Each drive wheel of a serving robot turns on a 12 mm axle in two sealed bearings, 28 mm outside and 8 mm wide, set 7 mm apart. Their housing sits on the flat side of a steel swing arm, 50 mm high with 6 mm corner radii and a 4 mm wall. Taking the arm's face and the axle's centre as datum, the arm has a 40 mm hole and four M4 threads at ±22.5 mm along it and ±13 mm across. The first bearing starts at the face. A 16 mm axle collar lies behind it, and a 25 mm coupling ends 4 mm behind the face. The wheel encloses the housing in a space 105 mm across and 30 mm deep. The tyre, of 62.5 mm radius, brings 135 N radially, in line with the outer bearing, and 95 N sideways at the floor. We build 400 a year.

Both bearing seats have to share one axis, so I turn the housing from 6061-T6 bar and bore them in one pass at 27.98 mm, a light press on the 28 mm rings. The side force gives 95 × 62.5 = 5,940 N mm; over 15 mm between bearing centres that is about 400 N on each, little for this size.

A 39.96 mm pilot, 3 mm long, centres the housing in the arm's hole and stops short of the coupling. The 24 mm bore behind the bearings leaves a 2 mm ledge for the first outer ring and passes the axle's collar. A circlip groove at 23 mm holds the second bearing. The nose is 38 mm across, with 4.3 mm of wall left at the groove, and ends at 27 mm, 3 mm short of the wheel. The 62 mm flange is 5 mm thick and takes the four screws.

The model, in build123d:

```python
"""Bearing housing. z = 0 is the flange's seat on the swing arm, and the floor of the bearing bore."""

import math
from build123d import *

EDGE = 0.5
CLEAR = {3: 3.4, 4: 4.5, 5: 5.5, 6: 6.6, 8: 9}  # clearance holes
PILOT_D, PILOT_L, FLANGE_D, FLANGE_T, NOSE_D, NOSE_L, HOUSING_PCD, HOUSING_ANGLES, SHOULDER_BORE = 40, 3, 62, 5, 38, 27, 52, (30, 150, 210, 330), 24
BEARING_OD = 28
BEARING_W = 8
SPACER_L = 7
STACK_L = 2 * BEARING_W + SPACER_L
CIRCLIP_GROOVE, CIRCLIP_SLOT = 29.4, 1.3  # DIN 472
BEARING_SEAT = BEARING_OD - 0.02
PILOT_FIT = PILOT_D - 0.04
MIN, MAX = (Align.CENTER, Align.CENTER, Align.MIN), (Align.CENTER, Align.CENTER, Align.MAX)


def bore(places, diameter, depth=None):
    """Holes along z of each place: right through, or that deep to both sides of it."""
    with Locations(*places):
        Hole(diameter / 2, depth)


def housing_holes():
    return [Pos(HOUSING_PCD / 2 * math.sin(math.radians(a)), HOUSING_PCD / 2 * math.cos(math.radians(a))) for a in HOUSING_ANGLES]


def rims(part, *places):
    """The circular edges at those (diameter, z)."""
    return part.edges().filter_by(GeomType.CIRCLE).filter_by(lambda e: any(abs(2 * e.radius - d) < 0.05 and abs(e.arc_center.Z - z) < 0.01 for d, z in places))


with BuildPart() as housing:
    Cylinder(PILOT_FIT / 2, PILOT_L, align=MAX)
    Cylinder(FLANGE_D / 2, FLANGE_T, align=MIN)
    Cylinder(NOSE_D / 2, NOSE_L, align=MIN)
    Cylinder(BEARING_SEAT / 2, NOSE_L, align=MIN, mode=Mode.SUBTRACT)
    Hole(SHOULDER_BORE / 2)
    with Locations((0, 0, STACK_L)):
        Cylinder(CIRCLIP_GROOVE / 2, CIRCLIP_SLOT, align=MIN, mode=Mode.SUBTRACT)
    chamfer(rims(housing, (PILOT_D, -PILOT_L), (NOSE_D, NOSE_L), (BEARING_OD, NOSE_L), (FLANGE_D, FLANGE_T)), EDGE)
    bore(housing_holes(), CLEAR[4])

result = housing.part
```
